A DC magnet's armature can stick to the pole after the current stops, because some magnetism remains. This part keeps the two steels apart.

- It lies on the upper face of the armature's short leg, which is 70 mm wide and ends 127 mm from the hinge axis.
- The pole's centre is 78.8 mm from that axis. The pole is 48 mm across, with a flat face of 36 mm round an 18.4 mm countersink.
- When closed, the leg is parallel to the pole face and must stop 0.5 mm from it.
- The leg has two M6 threads, 114 mm from the axis and 23 mm either side of the middle.
- The coil starts 10 mm above the pole face; nothing on the leg may touch it.
- The pull when closed is about 440 N, an estimate still to be tested. The armature strikes up to 200 times an hour in dusty air.
- We need 1,500 a year.

The gap must remain when the magnet is shut, so it has to be filled with something that passes flux no better than air and survives the blows. Brass does both. A sheet of 0.5 mm gives the gap directly, and it is laser-cut flat with nothing to bend.

The closing pull spreads over the flat ring of the pole face: 440 / (1,018 − 266) = 0.59 MPa, very little for brass. A bare air gap would need a separate stop, set to a fraction of a millimetre.

The sheet is as wide as the leg, 70 mm, and runs from the leg's end to 45 mm from the hinge. It passes the pole's near edge by 10 mm, so no bare steel can meet the pole.

The two 6.6 mm holes are near the leg's end, 42 mm from the pole's centre. An M6 bolt head there is well outside the 24 mm radius of the pole. With its spring washer it stands 5.6 mm high, under the 10 mm to the coil.

The part in CadQuery (millimetres):

```python
"""Shim."""

import cadquery as cq

SIDES = (-1, 1)
ARM_W = 70
TAIL_L = 127
SHIM_T, SHIM_L, SHIM_BOLTS = 0.5, 82, [(-114, s * 23) for s in SIDES]

result = (
    cq.Workplane("XY", origin=(-TAIL_L, 0, 0))
    .box(SHIM_L, ARM_W, SHIM_T, centered=(False, True, False))
    .edges("|Z")
    .fillet(1)
    .faces(">Z")
    .workplane(origin=(0, 0, 0))
    .pushPoints(SHIM_BOLTS)
    .hole(6.6)
)
```
